Six arms, each with a shirt board, turn together on one plate. Design the plate. Positions are from its axis, depths from its top face.

- Hub: a 79.9 mm body passes through. Its 116 mm flange sits on top, held by six M8 screws from below on a 100 mm circle.
- Arms: 50 mm wide, flat on top at every 60°. M8 bolts at 85 mm out, 12.5 mm to each side, and at 180 mm on the centreline. They reach 14 mm below the top face.
- Only 24 mm is free above the bolt heads, yet an arm must come off.
- Indexing: a sprung 12 mm ball, 90 to 140 N, pushes up from below at 195 mm radius, 25° past an arm. Its housing ends 16.5 mm down. At most 40 N at 1115 mm radius may free it.
- Load: 150 N down at 1115 mm on one arm.
- 300 a year.

The tight spot is above the bolts. Through bolts with nuts couldn't be drawn out in 24 mm, so the plate itself is tapped M8. A bolt then needs to rise only 14 mm before the arm slides away.

This sets the thickness: 15 mm holds the full 14 mm of thread and stays 1.5 mm above the ball's housing.

At 420 mm across, the rim supports an arm 210 mm out. The load pulls on the two inner bolts with 150 x 905 / 125 = 1.1 kN together.

Six 90° countersinks, 10 mm wide, form the ball's seats underneath. The ball touches their flanks on an 8.5 mm circle, at 45°. Without friction, 140 x 195 / 1115 = 24 N at 1115 mm frees it, which leaves 16 N for friction. The seats are unhardened and will wear.

The plate is S235, laser cut, then bored, drilled, tapped and countersunk. The 80 mm centre hole leaves the hub's body only 0.1 mm of play, less than a laser's edge varies through 15 mm of steel. So it is cut at 78 mm and bored to 80 mm, +0.05/0.

The model, in CadQuery:

```python
"""Lower disc. Tapped for the arms: with its bolts undone, an arm draws outward."""

import math

import cadquery as cq

SLAB = 15
CLEAR = {8: 9, 10: 11, 12: 13.5}  # clearance holes
STAND_TURN = 40
HUB_BOLT_R = 50
REGISTER_D = 80
DISC_D = 420
DETENT_R = 195
DIMPLE_D = 10
DIMPLE_HOLE = 5
COUNT = 6
ARM_BOLTS = ((85, -12.5), (85, 12.5), (180, 0))
DETENT_TURN = STAND_TURN + 45


def disc(t, holes):
    """A turntable plate below z = 0; holes: (x, y, diameter), repeated at each station."""
    part = cq.Workplane("XY").circle(DISC_D / 2).circle(REGISTER_D / 2).extrude(-t)
    for x, y, d in [(HUB_BOLT_R, 0, CLEAR[8]), *holes]:
        part = (
            part.polarArray(math.hypot(x, y), math.degrees(math.atan2(y, x)), 360, COUNT)
            .circle(d / 2)
            .cutBlind(-t)
        )
    return part


# seen from below, angles run the other way
underside = cq.Workplane(cq.Plane(origin=(0, 0, -SLAB), xDir=(1, 0, 0), normal=(0, 0, -1)))

result = (
    disc(SLAB, [(x, y, 8) for x, y in ARM_BOLTS])
    .copyWorkplane(underside)
    .polarArray(DETENT_R, -DETENT_TURN, 360, COUNT)
    .cskHole(DIMPLE_HOLE, DIMPLE_D, 90)
)
```
